- Closes the rear of a 60 mm square servo motor and guides the rotor's floating bearing.
- Datum: the housing's rear face, plus to the rear.
- Housing: 56 mm bore; M2.5 threads at x ±16.8, y ±26.2 mm. Its corners are notched 10 mm for a screw key, and the path must stay open.
- Bearing: 26 mm outside, from −5 to 3 mm, free to slide; a wave washer behind it needs 1.3 mm.
- Coils reach −2.5 mm, between radii of 16.7 and 24.4 mm.
- Electronics base: seats at 4 mm, bore 32 mm. Its M3 screws pass at x ±26.2, y ±16.8 mm; its gasket covers 51 to 57 mm diameter.
- The motor's plug, 12.2 × 5.2 mm, must pass through at 60°, 20.5 mm from the axis. A bought grommet for a slot of 7.5 × 16 mm then lines the way through shield and base.
- A magnet holder, 9 mm across, turns on the axis.
- 3,000 yearly; light loads.

Length is saved by letting the bearing sit partly inside the motor. Its boss, 31 mm across, reaches forward to −5.5 mm inside the ring of coils, so the plate itself can be 4 mm thick.

The bearing's bore is 26.02 mm, a close sliding fit, and its floor lies at 4.3 mm, which leaves the washer its 1.3 mm. A 19 mm hole clears the magnet holder. Spigots of 55.97 mm in front and 31.97 mm behind centre housing and base.

The plug passes through a slot of 7.5 × 16 mm that stays inside the gasket's 51 mm bore. The M2.5 heads are sunk 2.6 mm so that the base can lie flat; 1.4 mm remains under them, enough for screws that only hold the shield until the base screws clamp it.

All this is die cast in A380 with the housing's notched outline, then turned on both sides, drilled, milled for the slot, whose walls have no draft, and painted with the seats masked.

The part in CadQuery (millimetres):

```python
"""Rear shield."""

import math
import cadquery as cq

LEAD = 0.5
EDGE = 0.3
SLIP = 0.03
SNUG = 0.02
CLEAR = {2.5: 2.9, 3: 3.4, 4: 4.5, 5: 5.5, 6: 6.6, 8: 9}
DRAFT, CORE_DRAFT = 1.5, 3  # die castings, outside and in pockets
FRAME = 60
NOTCH = 20
NOTCH_R = 4.75
LOBE_R = 1.5
REAR_T = 4
LOBE_X = 26.2
LOBE_Y = 16.8
REAR_SINK = (5, 2.6)
SPIGOT_L = 2.5
SPIGOT_WALL = 2.2
STATOR_D = 56
REAR_BEARING = (10, 26, 8)
REAR_BEARING_AT, REAR_BOSS_D, SPRING_GAP, REAR_HOLE = -5, 31, 1.3, 19
BASE_PILOT, BASE_PILOT_L = 32, 2
WINDOW_W = 7.5
WINDOW_SPAN = 8.5
WINDOW_R = 20.5
WINDOW_ANGLE = 60
POCKET_R = 0.8


def tan(degrees):
    return math.tan(math.radians(degrees))


def corners(x, y):
    return [(x, y), (-x, y), (-x, -y), (x, -y)]


LOBE_HOLES = corners(LOBE_X, LOBE_Y)
SHIELD_HOLES = corners(LOBE_Y, LOBE_X)
REAR_BOSS_END, SPRING_FLOOR = REAR_BEARING_AT - 0.5, REAR_BEARING_AT + REAR_BEARING[2] + SPRING_GAP
REAR_RIM = STATOR_D / 2 - SPIGOT_WALL
SPIGOT_R = (STATOR_D - SLIP) / 2
PILOT_R = (BASE_PILOT - SLIP) / 2
BEARING_R = (REAR_BEARING[1] + SNUG) / 2
REAR_SHIELD_POCKET = [(REAR_BOSS_D / 2, REAR_BOSS_END), (REAR_BOSS_D / 2 - REAR_BOSS_END * tan(CORE_DRAFT), 0),
                      (REAR_RIM - SPIGOT_L * tan(2 * CORE_DRAFT), 0), (REAR_RIM, -SPIGOT_L)]
REAR_SHIELD_SPIGOT = [(SPIGOT_R - EDGE, -SPIGOT_L), (SPIGOT_R, -SPIGOT_L + EDGE), (SPIGOT_R, REAR_T)]
REAR_SHIELD_PILOT = [(PILOT_R, REAR_T), (PILOT_R, REAR_T + BASE_PILOT_L - EDGE), (PILOT_R - EDGE, REAR_T + BASE_PILOT_L)]
REAR_SHIELD_INSIDE = [(REAR_HOLE / 2, REAR_T + BASE_PILOT_L), (REAR_HOLE / 2, SPRING_FLOOR), (BEARING_R, SPRING_FLOOR),
                      (BEARING_R, REAR_BOSS_END + LEAD), (BEARING_R + LEAD, REAR_BOSS_END)]


def motor_outline(less=0):
    """The square frame with a notch for the screw heads in each corner, drawn in by the draft."""
    notch = FRAME - 2 * (NOTCH - less)
    return (
        cq.Sketch()
        .rect(FRAME - 2 * less, FRAME - 2 * less)
        .rarray(FRAME, FRAME, 2, 2)
        .rect(notch, notch, mode="s")
        .reset()
        .vertices("not (>X or <X or >Y or <Y)")
        .fillet(NOTCH_R + less)
        .reset()
        .vertices(">X or <X or >Y or <Y")
        .fillet(LOBE_R - less)
        .reset()
    )


def rear_plate(height):
    """The rear shield's plate, full size on the housing and drafted toward the base."""
    return (
        cq.Workplane("XY")
        .placeSketch(motor_outline(), motor_outline(height * tan(DRAFT)).moved(cq.Location((0, 0, height))))
        .loft(ruled=True)
    )


plate = rear_plate(REAR_T).cut(cq.Workplane("XY").circle(STATOR_D / 2 - 1).extrude(REAR_T))

core = (
    cq.Workplane("XZ")
    .polyline([*REAR_SHIELD_POCKET, *REAR_SHIELD_SPIGOT, *REAR_SHIELD_PILOT, *REAR_SHIELD_INSIDE])
    .close()
    .revolve(360, (0, 0), (0, 1))
    .edges("%CIRCLE")
    .filter(lambda e: abs(e.Center().z) < 0.01)
    .fillet(POCKET_R)
)

shield = (
    plate.union(core)
    .copyWorkplane(cq.Workplane("XY", origin=(0, 0, REAR_T)))
    .pushPoints(LOBE_HOLES)
    .hole(CLEAR[3])
    .pushPoints(SHIELD_HOLES)
    .cboreHole(CLEAR[2.5], *REAR_SINK)
)

# The slot for the motor's leads, in the rear shield and the base.
window = (
    cq.Workplane("XY")
    .center(0, WINDOW_R)
    .slot2D(WINDOW_SPAN + WINDOW_W, WINDOW_W)
    .extrude(REAR_T)
    .rotate((0, 0, 0), (0, 0, 1), WINDOW_ANGLE - 90)
)

result = shield.cut(window)
```
